- Closes the rear of a 126 mm rotary drive in a robot's leg, over its driver board, and takes heat from the board's power transistors. Four per robot, 2,000 a year.
- Datum: z = 0 is the bearing shield's rear face, and z counts rearward. x points toward the outgoing leads; y and angles are as seen from the drive's output side.
- Housing: four M3 threads on 120.5 mm, from 45°.
- Board: 74 mm round, but cut off at x = 35.9 to leave room for the grommet; z = 0 to 1.6, with three ears at 90°, 210° and 330°. Their M2 screws on 78 mm have heads up to z = 3.6.
- Transistors: a row at y = 23.5, tops at z = 2.6, under a silicone pad 39 × 8 mm that is 1.1 mm thick when squeezed.
- Plugs: need 8.8 mm behind the board. Two leave outward from x = 26, y = ±7.5; one faces inward at x = -20 and feeds the hollow shaft.
- Where the drive is exposed, an 83 mm lid with three M2 screws on 77 mm, the first at 60°, closes the cap, and a 3 mm rubber grommet, 28.8 mm wide, stands at x = 36 to 39.

Heat decides the material: a plastic cap would insulate the transistors, so this one is 6061-T6, turned, then milled and anodised.

A 3 mm rim reaches out to 126 mm for the screws. Over the board stands an 86 mm dome, and the whole is 11.9 mm high: 1.6 of board, 8.8 for the plugs and a 1.5 mm roof.

The inside is first turned only to z = 3.7, which is where the squeezed pad ends. The room for the plugs is then milled on one side, up to y = 19.5. What remains over the transistors is a block 8.2 mm thick that leads their heat into the rim and on to the housing.

A 26 mm window runs out through the rim for the outgoing leads, and a second opens over the shaft. Both let the plugs be reached with the cap on. Grooves beside the first window hold the grommet. Three pockets, 4 mm deep, clear the board's ears and screw heads.

The model, in FreeCAD:

```python
"""Size 126 drive cap.

Here z = 0 is the housing's rear face, 4 mm ahead of the shield's, and z points toward the output: the brief's z is -4 - z.
"""

import math
import FreeCAD as App
import Part
from FreeCAD import Vector

Z = Vector(0, 0, 1)
LEAD = 0.5  # lead-in chamfer of seats, spigots and pins


def polar(radius, angle, about=Vector()):
    return about + Vector(radius * math.cos(math.radians(angle)), radius * math.sin(math.radians(angle)), 0)


def closed(arcs):
    """The face inside arcs (start, middle, end), joined by straight lines."""
    edges = []
    for a, b in zip(arcs, arcs[1:] + arcs[:1]):
        edges.append(Part.Arc(*a).toShape())
        if a[-1].distanceToPoint(b[0]) > 1e-6:
            edges.append(Part.makeLine(a[-1], b[0]))
    return Part.Face(Part.Wire(edges))


def oblong(u0, u1, v0, v1, r):
    corners = [(u1 - r, v1 - r), (u0 + r, v1 - r), (u0 + r, v0 + r), (u1 - r, v0 + r)]
    return closed([[polar(r, 90 * k + t, Vector(u, v, 0)) for t in (0, 45, 90)] for k, (u, v) in enumerate(corners)])


def notch(angle, r0, r1, r):
    """A radial slot between centres at r0 and r1."""
    return closed([[polar(r, angle + t, polar(r1, angle)) for t in (-90, 0, 90)],
                   [polar(r, angle + t, polar(r0, angle)) for t in (90, 180, 270)]])


def pocket(start, stop, sketch):
    return sketch.translated(Z * start).extrude(Z * (stop - start))


def turn(*profile):
    """Revolves a profile of (diameter, z) about the z axis."""
    points = [Vector(d / 2, 0, z) for d, z in profile]
    return Part.Face(Part.makePolygon(points + points[:1])).revolve(Vector(), Z, 360)


PITCH = {2: 0.4}  # ISO 261
CLEARANCE = {3: 3.4}  # ISO 273
DRILL_POINT = math.tan(math.radians(20)) / 2

SHIELD_WEB = 1
BOARD_GAP = 3
BOARD_T = 1.6
CAP_TOP = 1.5
BOARD_EAR, BOARD_PLAY = 2.7, 0.4  # the board is screwed to the shield by three ears, and the cap stands clear of it
SWITCH_ROW, SWITCH_HIGH = 23.5, 1  # the power transistors of the large board
HEAT_PAD = (39, 8, 1.5, 1.1)  # length, width, thickness, squeezed; 6 W/m K: at rated torque the transistors run 13 K above the housing
DRIVE_LID = (83, 1.5, 77)  # diameter, thickness, screws' circle
GROMMET = (36, 39, 14.4, 5)

od = 126
stator = 115
cap_thread = 3
board = 74
ears = 78  # the circle of the board's screws
plug_room = 8.8
mouths = (26, -20, 7.5, 13)  # x of the outward and of the inward sockets' mouths, y of the outward ones, half width of their window
board_thread = 2
lid_thread, lid_length = 2, 6

# About the housing's rear face. The largest is bored only as deep as its heat sink.
face = -SHIELD_WEB - BOARD_GAP
end = face - BOARD_T - plug_room - CAP_TOP
dome = board + 12
rebate, ledge = board + 2 * BOARD_PLAY, face - BOARD_T - BOARD_PLAY
floor = face - BOARD_T - SWITCH_HIGH - HEAT_PAD[3]
cap = turn((rebate, face), (od - 1, face), (od, face - LEAD), (od, face - 3), (dome, face - 3), (dome, end + 1.5), (dome - 3, end),
           (0, end), (0, floor), (board - 1.6, floor), (board - 1.6, ledge), (rebate, ledge))

outward, inward, _, half = mouths
tools = [Part.makeCylinder(CLEARANCE[cap_thread] / 2, 7, polar((od + stator) / 4, 45 + 90 * k) + Z * (face - 3)) for k in range(4)]

# what is left over the transistors takes their heat to the housing
R, r = (board - 1.6) / 2, 6
a = math.degrees(math.asin((SWITCH_ROW - HEAT_PAD[1] / 2 - r) / (R - r)))
right, left = polar(R - r, a), polar(R - r, 180 - a)
room = closed([[polar(R, t) for t in (180 - a, 270, a)],
               [polar(r, t, right) for t in (a, (a + 90) / 2, 90)],
               [polar(r, t, left) for t in (90, (270 - a) / 2, 180 - a)]])
tools.append(pocket(end + CAP_TOP, face, room))

for k in range(3):
    tools.append(pocket(face - BOARD_T - board_thread - BOARD_PLAY, face, notch(90 + 120 * k, board / 2 - 3, ears / 2, BOARD_EAR + 0.3)))
tools.append(pocket(end, face, oblong(outward - 4, od, -half, half, 3)))
tools.append(pocket(end, face, oblong(inward - 4, 7, -8, 8, 3)))

x0, x1, wide, _ = GROMMET
tools.append(pocket(end, face, oblong(x0 - 0.1, x1 + 0.1, -wide - 1, wide + 1, 1.55)))

# Tapped holes: blind, with the core hole running on
_, t, circle = DRIVE_LID
core = lid_thread - PITCH[lid_thread]
depth = end - t + lid_length + math.ceil(3 * PITCH[lid_thread]) / 2
core_end = depth + 2 * PITCH[lid_thread]
tapped = turn((0, end), (lid_thread, end), (lid_thread, depth), (core, depth), (core, core_end), (0, core_end + DRILL_POINT * core))
tools += [tapped.translated(polar(circle / 2, 60 + 120 * k)) for k in range(3)]

for tool in tools:
    cap = cap.cut(tool)

result = cap.removeSplitter()
Part.show(result)
```
